A drone's spray tank: 72 litres, 100 a year. The origin is the ground under the aircraft's centre; y points rearward, z up, in mm.

- It hangs by sixteen M5 inserts (7 mm holes) in a level top at z 609.5. They form pairs 50 apart in y, centred at x ±66, y ±204; x ±177, y −68; x ±114, y 68.
- Filler neck: pilot 128, at y −334, z 586, leaning 14° forward.
- Sump neck: pilot 56, facing down at y 0, z 232.
- On a face rising forward at 33°: flow meter, inserts 76 apart up the slope, at y −135, z 282; radar, inserts at x ±25, y −306, z 393.
- Pumps at x ±36, y 316, z 354: inserts 136 apart up a 50° slope.
- Level switch: 23 hole at y 117, z 242, floor rising 10°.
- Legs leave 520 in width.
- 1.8 g landings, pesticide, sun.

HDPE resists pesticides and survives knocks. The powder must be a UV-stabilised grade, as plain HDPE turns brittle in the sun. At a hundred a year, rotational moulding gives a seamless hollow body from a cheap tool, where a blow mould would cost far more.

The body is built of flat facets, so every unit gets a flat seat. The floor falls to the sump from both ends and leaves only a small level patch for the neck. Edges are rounded to 24 mm outside, as powder flows poorly into sharp corners and would leave them thin.

The wall is 4.5 mm. At 1.8 g the liquid pulls 706 × 1.8 / 16 = 79 N on an average insert. The front inner pairs carry more, and at x ±177 they sit close to the side walls, which take the pull upright instead of letting the top sag. The tank is 450 mm wide, 35 mm clear of the legs each side.

It is moulded closed. All openings are then cut in a jig: 128.5 and 56.5 mm for the necks, 7 mm for inserts and 23 mm for the switch.

CAD program (CadQuery, mm):

```python
"""Tank."""

import math
import cadquery as cq

LEG = (25, 2)
FRAME_Z = 630
TIE_L = 136
HANGER_Y, HOOP_Y = TIE_L / 2, 1.5 * TIE_L
STRAP_SCREWS = 50
STRAP_H = LEG[0] / 2 + 7
STRAP_PLACES = [(66, -HOOP_Y), (66, HOOP_Y), (177, -HANGER_Y), (114, HANGER_Y)]  # x and y of the middle of each pair of hanging inserts on the +x side
TANK_CLAMPS = [(s * x, y) for x, y in STRAP_PLACES for s in (-1, 1)]
TANK_T, TANK_ROUND, INSERT_D, INSERT_FLANGE = 4.5, 24, 7, 1
TANK_TOP, SUMP_Z, TANK_SIDE, TANK_EAVES, TANK_CHINE = FRAME_Z - STRAP_H - INSERT_FLANGE, 232, 225, 580, 366
TANK_TAIL, NOSE_TAPER, TAIL_TAPER = 370, (-110, -25), (20, 19)  # a taper's start and bearing
TOP, SHOULDER, FRONT_SLOPE = ((0, 0, TANK_TOP), 90, 90), ((0, -240, TANK_TOP), -90, 76), ((0, -58, SUMP_Z), -90, -57)
REAR_FLOOR, REAR_SLOPE = ((0, 58, SUMP_Z), 90, -80), ((0, 240, 264), 90, -40)
FACETS = [TOP, SHOULDER, FRONT_SLOPE, REAR_FLOOR, REAR_SLOPE, ((0, 0, SUMP_Z), 90, -90), ((0, -436, 520), -90, 0), ((0, -345, 418), -90, -41), ((0, TANK_TAIL, 500), 90, 0),
          ((TANK_SIDE, 0, TANK_CHINE), 0, -46), ((74, -408, 520), -45, 0), ((39, -430, 520), -68, 0), ((98, -345, 440), -30, -22),
          *[((TANK_SIDE, y, TANK_EAVES), bearing, rise) for rise in (0, 45) for y, bearing in ((0, 0), NOSE_TAPER, TAIL_TAPER)]]
FILLER_AT = 97
FILLER_BORE = 120
SUMP_BORE = 48
NECK_PILOT = 4
NECK_PLAY = 0.5
METER_AT, METER_SCREWS = 92, 76  # along the front slope
RADAR_AT = 296
RADAR_INSERTS = 50
PUMP_AT, PUMP_X, PUMP_SCREWS, LEVEL_AT, LEVEL_D = 118, 36, 136, 60, 23  # along the rear slope and the rear floor


def facet(point, bearing, rise):
    """A plane with z along the outward normal and x level."""
    b, r = math.radians(bearing), math.radians(rise)
    return cq.Plane(
        origin=point,
        xDir=(-math.sin(b), math.cos(b), 0),
        normal=(math.cos(b) * math.cos(r), math.sin(b) * math.cos(r), math.sin(r)),
    )


HANGING_INSERTS = [(x, y + s * STRAP_SCREWS / 2) for x, y in TANK_CLAMPS for s in (-1, 1)]
FRONT_INSERTS = [(0, METER_AT + s * METER_SCREWS / 2) for s in (-1, 1)] + [(s * RADAR_INSERTS / 2, RADAR_AT) for s in (-1, 1)]
PUMP_INSERTS = [(x, PUMP_AT + s * PUMP_SCREWS / 2) for x in (-PUMP_X, PUMP_X) for s in (-1, 1)]


def tank_core():
    """The faceted body that, grown by the corner radius, is the tank."""
    core = cq.Workplane("XY").box(2 * TANK_TOP, 2 * TANK_TOP, 3 * TANK_TOP)
    beyond = 8 * TANK_TOP
    for (x, y, z), bearing, rise in FACETS:
        for plane in [facet((x, y, z), bearing, rise)] + [facet((-x, y, z), 180 - bearing, rise)] * (x > 0):
            core = core.cut(cq.Workplane(plane).workplane(offset=-TANK_ROUND).rect(beyond, beyond).extrude(beyond))
    return core.solids()


def tank_body(core, wall):
    """The tank's outside, or the room a wall further in."""
    skins = core.shell(TANK_ROUND - wall).shells().vals()
    outer = max(skins, key=lambda skin: skin.Area())
    return cq.Workplane(obj=cq.Solid.makeSolid(outer))


TANK_HOLES = [
    (facet(*SHOULDER), FILLER_BORE + 2 * NECK_PILOT + NECK_PLAY, [(0, -FILLER_AT)]),
    (cq.Plane((0, 0, SUMP_Z), (1, 0, 0), (0, 0, -1)), SUMP_BORE + 2 * NECK_PILOT + NECK_PLAY, [(0, 0)]),
    (cq.Plane((0, 0, TANK_TOP), (1, 0, 0), (0, 0, 1)), INSERT_D, HANGING_INSERTS),
    (facet(*FRONT_SLOPE), INSERT_D, FRONT_INSERTS),
    (facet(*REAR_SLOPE), INSERT_D, PUMP_INSERTS),
    (facet(*REAR_FLOOR), LEVEL_D, [(0, LEVEL_AT)]),
]

core = tank_core()
outside, room = tank_body(core, 0), tank_body(core, TANK_T)
tank = outside.cut(room)
for plane, d, points in TANK_HOLES:
    tank = tank.cut(cq.Workplane(plane).workplane(offset=1).pushPoints(points).circle(d / 2).extrude(-(TANK_T + 2)))

result = tank
```
